We need the upright pin on which two folding arms of a small quadcopter turn, one above the other. Heights are from the underside of the chassis boss that holds it.

- The boss is 3.2 mm thick. The pin comes in from below and must not pull through upward.
- Arms, two detent cams and a spring fill 3.2 to 24 mm. The spring is 4.8 mm inside. The cams slide along the pin but must not turn on it; they pass up to 0.1 N m.
- The top cover has a pocket from 24 to 27 mm. An M1.6 x 5 screw comes down through it, its head seated at 28 mm.
- Below the boss, keep within 2.6 mm of the axis: a screw boss stands beside it.

Worst loads, fore and aft: 510 N at 6 mm from the lower arm, or 340 N at 19.6 mm from the upper one. The cover also pulls upward with 150 N. Outdoor use, hand-folded. 40,000 a year.

The cams need a shape they cannot turn on, so the pin is a 4.6 mm round with two flats 2.8 mm apart. It passes the 4.8 mm spring with 0.1 mm all round.

Held at both ends, it sees most from the lower arm: 510 x 4.4 x 19.5 / 23.9 = 1,830 N mm. Across the flats that is about 350 MPa, which calls for hardened steel; stainless 420 also stands the weather.

Turned bar would need its flats milled, 40,000 times a year. Metal injection moulding gives them directly, and only the thread is cut afterwards.

A 5 mm flange, 1 mm thick, stops the pin under the boss. It overlaps each flat by 1.1 mm and stays inside the 2.6 mm limit. The pin is 27 mm long above it, so it ends at the pocket's top. The M1.6 thread is 4.6 mm deep for the 4 mm that the screw reaches in. The last 0.7 mm of the pin tapers, to find the holes during assembly.

The part in CadQuery (millimetres):

```python
"""Hinge pin. Pressed into the chassis from below, up to its flange."""

from math import radians, tan
import cadquery as cq

SCREW = 1.6
PILOT = 1.25
PIN_D, PIN_FLAT, PIN_FOOT_Z, PIN_TOP_Z, PIN_FLANGE, PIN_TAP, PIN_POINT = 4.6, 1.4, 22, 49, (5, 1), 4.6, (0.7, 20)


def slope(angle):
    return tan(radians(angle))


def turned(profile):
    """A solid of revolution about z through (radius, z)."""
    return cq.Workplane("XZ").polyline(profile).close().revolve(360, (0, 0, 0), (0, 1, 0))


def pin_section(length, point, taper):
    """The hinge pin's round with two flats; its point narrows toward the top by the angle taper."""
    r, neck, inset = PIN_D / 2, length - point, point * slope(taper)
    body = turned([(0, 0), (r, 0), (r, neck), (r - inset, length), (0, length)])
    flats = (
        cq.Workplane("YZ")
        .polyline([
            (-PIN_FLAT, 0), (PIN_FLAT, 0), (PIN_FLAT, neck),
            (PIN_FLAT - inset, length), (inset - PIN_FLAT, length), (-PIN_FLAT, neck),
        ])
        .close()
        .extrude(5, both=True)
    )
    return body.intersect(flats)


def hinge_pin_blank():
    (flange_d, flange_t), (point, taper), length = PIN_FLANGE, PIN_POINT, PIN_TOP_Z - PIN_FOOT_Z
    flange = cq.Workplane("XY").circle(flange_d / 2).extrude(-flange_t)
    return flange.union(pin_section(length, point, taper))


screw_hole = turned([
    (0, PIN_TAP), (0, -1.4), (PILOT / 2, -1), (PILOT / 2, 0), (SCREW / 2, 0), (SCREW / 2, PIN_TAP),
]).translate((0, 0, PIN_TOP_Z - PIN_FOOT_Z - PIN_TAP))

result = hinge_pin_blank().cut(screw_hole)
```
